Two long members carry everything that rides on our sounding machine. Design one that serves left and right. Lengths are from the column's middle, forward negative; heights from the underside.

- End plates close the tray at -378 and +162.
- The deck lies at 100 high. Ends of M8 clamp screws come through it at -300 and +40.
- Two bosses for a hung weight, 18 in diameter and 35 long, sit at -231 and -85, 61 high.
- The guide sleeve is welded to the inner face from -52 to +52. On it, roller bushes with 21 mm flanges at ±28.1, 33 high, are fitted and set from outside.

Worst load: 1.1 kN down at -265, held by the sleeve. Outdoor use, 400 a year.

The member is a cantilever of 213 mm from the sleeve to the load, 234 N m. Height is given, so I choose rectangular tube 100 x 30 x 4 in S235. Its modulus of about 20,000 mm³ leaves 12 MPa. The wall is there for welding and stiffness more than for strength.

It is sawn to 540 mm, between the end plates. All cross holes go through both walls, so the same piece fits either side. The boss holes are 18.25 mm: each boss is held by two walls 22 mm apart and can't tilt under its weight. They lie 11 mm from mid-height and cost about 2% of the stiffness.

The two 22 mm holes let the bushes' 21 mm flanges pass, with the tool behind them. In the top wall, two 9 mm holes clear the ends of the clamp screws.

The tube drains by an 8 mm hole through the bottom wall at 15 mm from each end. The next lowest openings, the 22 mm holes, begin 22 mm above the underside; with those alone, rain that gets in would stand up to 18 mm deep on the bottom wall and rust it from within. Both drains lie outside the stretch between the load and the sleeve, so they don't weaken it.

The part in build123d (millimetres):

```python
"""Tray side. y = 0 is the column's middle; z = 0 is the tube's mid-height, 50 above its underside."""

from build123d import *

DOWN = (0, 0, -1)
LEFT = (-1, 0, 0)
SIDES = (-1, 1)
ON_BASE = (Align.CENTER, Align.CENTER, Align.MIN)
CLEAR = {3: 3.4, 4: 4.5, 5: 5.5, 6: 6.6, 8: 9, 10: 11}
GUIDE = 32
TRAY_H = 100
TRAY_FRONT = -378
TRAY_REAR = 162
SIDE_W = 30
SIDE_WALL = 4
SIDE_R = 6
DRAIN_D = 8
DRAIN_INSET = 15  # from each end
ROLLER = 24
ROLLER_PLAY = 0.1
ROLLER_ZS = (34, 338)
ACCESS_D = 22
ROLLER_Y = (GUIDE + ROLLER) / 2 + ROLLER_PLAY
BUSH_THROW = 1
PEG_Z = 61
PEG_D = 18
SIDE_WEIGHT_Y = -158
SIDE_PEG = 73
PEG_YS = [SIDE_WEIGHT_Y + s * SIDE_PEG for s in SIDES]
ROD_Y = -265
CHUCK_KNOB_Y = -35
LIFT_Y = 140
LIFT_KNOB_Y = -100


def drill(points, d, depth, way=DOWN):
    with Locations(*[Plane(p, z_dir=way) for p in points]):
        Cylinder(d / 2, depth, align=ON_BASE, mode=Mode.SUBTRACT)


def hollow_section(plane, w, h, wall, r):
    with BuildSketch(plane) as s:
        RectangleRounded(w, h, r)
        RectangleRounded(w - 2 * wall, h - 2 * wall, r - wall, mode=Mode.SUBTRACT)
    return s.sketch


KNOB_YS = (ROD_Y + CHUCK_KNOB_Y, LIFT_Y + LIFT_KNOB_Y)

with BuildPart() as p:
    extrude(hollow_section(Plane.XZ.offset(-TRAY_REAR), SIDE_W, TRAY_H, SIDE_WALL, SIDE_R), amount=TRAY_REAR - TRAY_FRONT)
    drill([(SIDE_W / 2, s * ROLLER_Y, ROLLER_ZS[0] - BUSH_THROW - TRAY_H / 2) for s in SIDES], ACCESS_D, SIDE_W, LEFT)
    drill([(SIDE_W / 2, y, PEG_Z - TRAY_H / 2) for y in PEG_YS], PEG_D + 0.25, SIDE_W, LEFT)
    drill([(0, y, TRAY_H / 2) for y in KNOB_YS], CLEAR[8], SIDE_WALL)
    drill([(0, y, SIDE_WALL - TRAY_H / 2) for y in (TRAY_FRONT + DRAIN_INSET, TRAY_REAR - DRAIN_INSET)], DRAIN_D, SIDE_WALL)  # drains

result = p.part
```
